This part carries a robot's whole cabinet and up to 200 kg of cargo. Datum: under the axle's middle, x left, y rearward, mm.

- Below: four posts, M8, at (±90,−110), (±160,215). Standoffs, M6, at (±214,−112/190); the empty robot, 115 kg, is lifted by these.
- Above: a thin liner floor is bonded on, x −215 to 200, y −206 to 344, so nothing may stand proud. Uprights with M6 threads at (±162/182,−216) and (±130/150,354); the rear pair must shift 3 along y. The door's lower hinge pin, 6 mm, is pressed in at (221,274).
- Reach from above: battery, 210 x 230 around (0,192), lifted out; boards, 200 x 126 around (0,−26), with the servo drive under them; the screws of main fuse, contactor and safety controller, at x ±137, y −76 to 185. A screwed lid closes this access.
- Room: x ±227, but ±208 ahead of y −140; y −260 to 376, with rear corners of radius 57.

Keep it light, since it sits high. 200 a year.

A plate of aluminium 6061, 7.94 thick, is stiff enough and weighs about 3 kg, a third of the same plate in steel. It is laser-cut; the holes are drilled, tapped and countersunk in a jig.

Two hatches, 296 wide and 133 and 267 long, open the way to boards and battery, with a 14 mm bar between them. That leaves side strips 78 wide. Half the cargo, 981 N over 325 between the posts, bends one strip by 40 Nm. At a lid screw its net 73 x 7.94 section sees 52 MPa.

The post screws are countersunk from above, so the liner's floor lies flat. Twelve M5 threads round the hatches take the lid's screws. The front uprights have round holes and the rear ones slots with 3 of travel. The hinge pin's hole is reamed for its press fit. The outline follows the room: 452 wide, 410 at the front, with rear corners of radius 55.

The part in CadQuery (millimetres):

```python
"""Cabinet floor. x and y are from the datum; z = 0 is the plate's underside, 274 above the ground."""

import cadquery as cq

SIDES = (1, -1)
CLEAR = {3: 3.4, 4: 4.5, 5: 5.5, 6: 6.6, 8: 9, 10: 11}  # clearance holes
WALL = 3
HALF = 230
POCKET_Y = (-112, 190)
REAR_R = 60
POSTS = [(s * x, y) for x, y in ((90, -110), (160, 215)) for s in SIDES]
FLOOR_T = 7.94
FLOOR_Y = (-232, 372)
LINER_Y = (-206, 344)
UPRIGHT_SLIDE = 3
HATCH_W, HATCH_Y, HATCH_R = 296, [(-92, 41), (55, 322)], 4  # in the floor: over boards, drive and safety controller; over battery, fuses and contactor
LID_W = 354
LID_Y = (-114, 341)
LID_EDGE = 10
PROFILE = (40, 20)
UPRIGHTS = [(s * x, y) for x, y in ((172, LINER_Y[0] - 10), (140, LINER_Y[1] + 10)) for s in SIDES]
HINGE = (221, 274)
HINGE_D = 6
POCKET_SCREW_X = 214

UPRIGHT_SCREWS = [(x + s * PROFILE[0] / 4, y) for x, y in UPRIGHTS for s in SIDES]
POCKET_POSTS = [(s * POCKET_SCREW_X, y) for s in SIDES for y in POCKET_Y]
HATCH_SCREWS = [((i / 3 - 0.5) * (LID_W - 2 * LID_EDGE), LID_Y[0] + LID_EDGE + k / 3 * (LID_Y[1] - LID_Y[0] - 2 * LID_EDGE)) for k in range(4) for i in range(4) if {i, k} & {0, 3}]
FLOOR_TAPPED, COUNTERSINK = {5: HATCH_SCREWS, 6: POCKET_POSTS}, 18

half = [(205, FLOOR_Y[0]), (205, -134), (HALF - WALL - 1, -134), (HALF - WALL - 1, FLOOR_Y[1])]
floor = (
    cq.Workplane("XY")
    .polyline(half + [(-x, y) for x, y in half[::-1]])
    .close()
    .extrude(FLOOR_T)
    .edges("|Z and (not >Y)")
    .fillet(6)
    .edges("|Z and >Y")
    .fillet(REAR_R - 5)
)

for front, rear in HATCH_Y:
    hatch = (
        cq.Workplane("XY")
        .box(HATCH_W, rear - front, FLOOR_T, centered=(True, True, False))
        .edges("|Z")
        .fillet(HATCH_R)
        .translate((0, (front + rear) / 2, 0))
    )
    floor = floor.cut(hatch)

floor = floor.faces(">Z").workplane(origin=(0, 0, FLOOR_T))
for d, places in FLOOR_TAPPED.items():
    floor = floor.pushPoints(places).hole(d)

# Round for the front uprights, and slots for the rear ones.
result = (
    floor.pushPoints([HINGE])
    .hole(HINGE_D)
    .pushPoints(UPRIGHT_SCREWS[:4])
    .hole(CLEAR[6])
    .pushPoints(UPRIGHT_SCREWS[4:])
    .slot2D(UPRIGHT_SLIDE + CLEAR[6], CLEAR[6], 90)
    .cutThruAll()
    .pushPoints(POSTS)
    .cskHole(CLEAR[8], COUNTERSINK, 90)
)
```
